A two-wheeled robot with one caster in front can rock backwards. Design the stop that catches it.

Take the floor point under the axle as datum. The axle is 34 up. The deck's underside is 46 up and has two M3 inserts, 4 deep, on the middle line at 33 and 61 behind the axle. The stop must not touch while the nose rises by 4.8 degrees, as it does at the foot of a 1:12 ramp. It must touch before 6.0 degrees, where the robot overbalances.

It may take the robot's whole 10 N, and rub along smooth floors in any direction with about 3 N. Ten a year.

The toe sits midway between the screws, 47 behind the axle. With a 6 mm toe radius, touching between 4.8 and 6.0 degrees means a gap of 3.8 to 4.8 mm to the floor. The gap is 4, which touches at 5.0 degrees and keeps most of the reserve against overbalancing. The round toe slides instead of catching.

It is a solid PETG print, tough enough for knocks. Printed on its side, its layers run down the leg, so a fore-and-aft blow does not peel them apart. The leg is 10 wide and tapers from 18 at the root to 12 at the toe. A 24 x 6 slot opens its middle. Rubbing sideways with 3 N, it sees about 0.5 MPa at the slot's upper end.

The 36 mm flange is 4.4 thick, so an M3 x 8 screw enters the insert by 3.6, and its head clears the leg's root by about 2.

The model, in CadQuery:

```python
"""Rear skid. A tapered leg with a round toe, under a flange. z = 0 lies on the deck's underside."""

import cadquery as cq

SIDES = (1, -1)  # rear, front
M3_CLEAR = 3.4
LOWER_Z = 46
SKID_GAP = 4
SKID_R = 6
SKID_W, SKID_ROOT, SKID_FLANGE, SKID_SCREWS, SKID_SLOT = 10, 18, (36, 4.4), 28, (24, 6)

(long, thick), toe = SKID_FLANGE, SKID_GAP + SKID_R - LOWER_Z
skid = (
    cq.Workplane("YZ")
    .moveTo(-SKID_R, toe)
    .threePointArc((0, toe - SKID_R), (SKID_R, toe))
    .lineTo(SKID_ROOT / 2, -thick)
    .lineTo(long / 2, -thick)
    .lineTo(long / 2, 0)
    .lineTo(-long / 2, 0)
    .lineTo(-long / 2, -thick)
    .lineTo(-SKID_ROOT / 2, -thick)
    .close()
    .moveTo(0, (toe - thick) / 2)
    .slot2D(*SKID_SLOT, angle=90)
    .extrude(SKID_W / 2, both=True)
    .copyWorkplane(cq.Workplane("XY"))
    .pushPoints([(0, s * SKID_SCREWS / 2) for s in SIDES])
    .hole(M3_CLEAR)
)

result = skid
```
